This floor parts a delivery robot's wet running gear from its dry room and bears the load bay. Datum: frame centre, x left, y rearward, mm.

- Frame: M6 threads at (±175,±95), (±175,±255), heads 1.5 high.
- Skin inside: x ±257, nose y -401, tail y 407, rounded through (±209,-365); leave 3 to 4 for foam.
- M5 posts: (±200,-115), (±200,325). M5 shell screws: (±130,-377), (±130,396).
- A battery, 180 x 304, lifts out near (0,114). Its cover has M4 screws at x ±113, y 0, 130, 260.
- 25 mm grommets: (±103,-80), (±137,-80), (-55,-155), (148,215).
- 8 mm hoses: (±158,-93), (±125,346).
- 60 mm air filters, M4 on a 50 square: (0,-330), (0,345).
- M4 units: 70 x 164 at (±120,-255); pairs along y: 74 at (215,-2), 104 at (215,112), 64 at (205,215), 104 at (-205,180).
- 600 N shock on the cover.
- 60 a year.

One flat plate does the whole job, so the laser cuts outline and openings together and nothing is bent. Aluminium 5052 stands the spray without paint.

Thickness comes from the threads. Thirty M4 holes are tapped straight into the plate, and 4 mm gives nearly six turns each, without loose nuts on the wet side.

The opening is 210 x 320 mm, which leaves the battery 15 mm at each side and 8 mm at each end. The cover's load hangs between the opening and the frame screws, a lever of 70 mm. If only 100 mm of plate works at each of two screws a side, the stress is 300 N x 70 mm / (2 x 267 mm3) = 39 MPa, low for this alloy.

The edge follows the skin at 3.5 mm, so one foam strip of constant width seals it. The frame holes are 7.5 mm for M6, to take up the welded frame's error.

The model, in CadQuery:

```python
"""Deck."""

import math
from itertools import product as pairs
import cadquery as cq

WALL = 3
BOND = 0.2
HALF_W = 260
TAIL_Y = 410
SILL_X = 130
SILL_Y = (-377, 396)
UPPER_RAIL_X = 175
DECK_NUTS_Y = (-255, -95, 95, 255)
PLATE_T = 4
DECK_GAP = 3.5
DECK_X = HALF_W - WALL - DECK_GAP
DECK_HALF = [(0, -432, 608), (206.5, -361.5, 3), (DECK_X, -300, 200), (DECK_X, 395, 53), (206, TAIL_Y - WALL - DECK_GAP, 20)]
DECK_OUTLINE = [*DECK_HALF, *((-x, y, r) for x, y, r in DECK_HALF[:0:-1])]
BAY = (210, 320)
BAY_Y = 114
BAY_SCREWS = list(pairs((-113, 113), (0, 130, 260)))
UPRIGHT_X = 200
UPRIGHT_Y = (-115, 325)
DRAINS, DRAIN_D = [(158, -93), (-158, -93), (125, 346), (-125, 346)], 8  # hoses pass here, two ahead of the battery opening and two behind it
GROMMET_HOLE, LEAD_X, LEAD_Y, POWER_WAY, CHARGE_WAY = 25, (103, 137), -80, (-55, -155), (148, 215)
GROMMETS = [*((side * x, LEAD_Y) for x in LEAD_X for side in (1, -1)), POWER_WAY, CHARGE_WAY]
AIR_Y = (-330, 345)
FAN_PITCH = 50
FAN_BORE = 57
UNITS = {
    "Motor driver": {"holes": (70, 164), "deck": [(120, -255), (-120, -255)]},
    "Brake relay": {"holes": (0, 74), "deck": [(215, -2)]},
    "Release buffer": {"holes": (0, 104), "deck": [(215, 112)]},
    "Charge diode": {"holes": (0, 64), "deck": [(205, CHARGE_WAY[1])]},
    "Sensor hub": {"holes": (0, 104), "deck": [(-205, 180)]},
}
CLEAR = {5: 5.5, 6: 6.6}
HANDS = (1, -1)  # left, right


def grid_of(wide, long):
    return sorted({(x * wide / 2, y * long / 2) for x in HANDS for y in HANDS})


def bends_of(corners, radii):
    """For each inner corner of a polyline: where its bend starts, its middle and where it ends."""
    found = []
    for before, corner, after, radius in zip(corners, corners[1:], corners[2:], radii):
        back, on = (before - corner).normalized(), (after - corner).normalized()
        half = back.getAngle(on) / 2
        found.append((corner + back * (radius / math.tan(half)), corner + (back + on).normalized() * (radius / math.sin(half) - radius), corner + on * (radius / math.tan(half))))
    return found


def rounded(corners):
    """A closed outline through corners (x, y, radius)."""
    points = [cq.Vector(x, y, 0) for x, y, _ in corners]
    bends = bends_of([points[-1], *points, points[0]], [r for *_, r in corners])
    last = bends[-1][2]
    outline = cq.Workplane("XY").moveTo(last.x, last.y)
    for start, middle, end in bends:
        outline = outline.lineTo(start.x, start.y).threePointArc((middle.x, middle.y), (end.x, end.y))
    return outline.close()


def unit_holes(name, where):
    return [(x + u, y + v) for x, y in UNITS[name].get(where, []) for u, v in grid_of(*UNITS[name]["holes"])]


SILL_SCREWS = [(hand * SILL_X, y) for y in SILL_Y for hand in HANDS]
UPRIGHTS = [(hand * UPRIGHT_X, y) for y in UPRIGHT_Y for hand in HANDS]
DECK_NUTS = [(hand * UPPER_RAIL_X, y) for y in DECK_NUTS_Y for hand in HANDS]
FAN_SCREWS, OUTLET_SCREWS = ([(u, y + v) for u, v in grid_of(FAN_PITCH, FAN_PITCH)] for y in AIR_Y)
UNIT_HOLES = [place for name in UNITS for place in unit_holes(name, "deck")]
DECK_TAPS = {4: [*FAN_SCREWS, *OUTLET_SCREWS, *BAY_SCREWS, *UNIT_HOLES]}


def pierced(outline, t, holes, taps, openings=()):
    """A flat plate: holes are (diameter, places), taps {thread: places}."""
    plate = outline.extrude(t)
    for opening in openings:
        plate = plate.cut(opening)
    for d, places in (*holes, *taps.items()):
        plate = plate.pushPoints(places).circle(d / 2).cutBlind(t)
    return plate


def bay_opening():
    return cq.Workplane("XY").box(*BAY, PLATE_T, centered=(True, True, False)).edges("|Z").fillet(6).translate((0, BAY_Y, 0))


holes = [(CLEAR[6] + 0.9, DECK_NUTS), (CLEAR[5], UPRIGHTS), (CLEAR[6], SILL_SCREWS), (GROMMET_HOLE, GROMMETS), (DRAIN_D + BOND, DRAINS), (FAN_BORE - 3, [(0, y) for y in AIR_Y])]

result = pierced(rounded(DECK_OUTLINE), PLATE_T, holes, DECK_TAPS, [bay_opening()])
```
